A welding robot stands on a pedestal made of a floor plate, a top plate and an upright between them. Please design the upright.

From the floor, the lower plate's upper face is at 20 mm and the top plate's underside at 350 mm. Both plates have a 120 mm hole on the pedestal's axis, which your part must surround. It is welded to both. Anchor nuts stand on a 360 mm circle and need 40 mm of free radius, so stay within 280 mm diameter. Six ribs under the top plate will be cut to meet your part.

Loads are 5 kN m of bending in any direction while the arm accelerates, and 11 kN m of twist if the base joint hits its stop. Tilt matters more than strength, since it shows at the torch. Annual quantity: 400.

Bending from any direction plus twist points to a round tube. The one chosen is 190 mm outside with a 20 mm wall, sawn square to 330 mm to fill the gap between the plates. Its 150 mm bore surrounds their holes, and its outside leaves the anchor nuts free.

Stress is low: with a section modulus of 412,000 mm³, 5 kN m gives 12 MPa, and 11 kN m of twist gives 13 MPa. Stiffness sets the wall. At 5 kN m the tube tilts by 5 × 10⁶ × 330 / (210,000 × 3.91 × 10⁷) = 0.2 mrad; the plates' own flexing adds to that. An 8 mm wall would carry the load too, but the tube would tilt twice as far.

The thick wall costs weight, about 28 kg, which does no harm in a part that never moves. S235 welds without special care. Sawing is the only shaping it needs, and paint goes on once the pedestal is welded.

The part in OpenSCAD (millimetres):

```openscad
// Pedestal tube. z = 0 is its lower end, on the floor plate, 20 mm above the floor.

$fn = 192;

STAND_H = 370; // floor to mounting face

PLATE_T = 20;
STAND_TUBE_D = 190;
STAND_WALL = 20;

eps = 0.1;

module rod(d, z0, z1) {
    translate([0, 0, z0])
        cylinder(d = d, h = z1 - z0);
}

module tube() {
    tube_h = STAND_H - 2 * PLATE_T;

    difference() {
        rod(STAND_TUBE_D, 0, tube_h);
        rod(STAND_TUBE_D - 2 * STAND_WALL, -eps, tube_h + eps);
    }
}

tube();
```
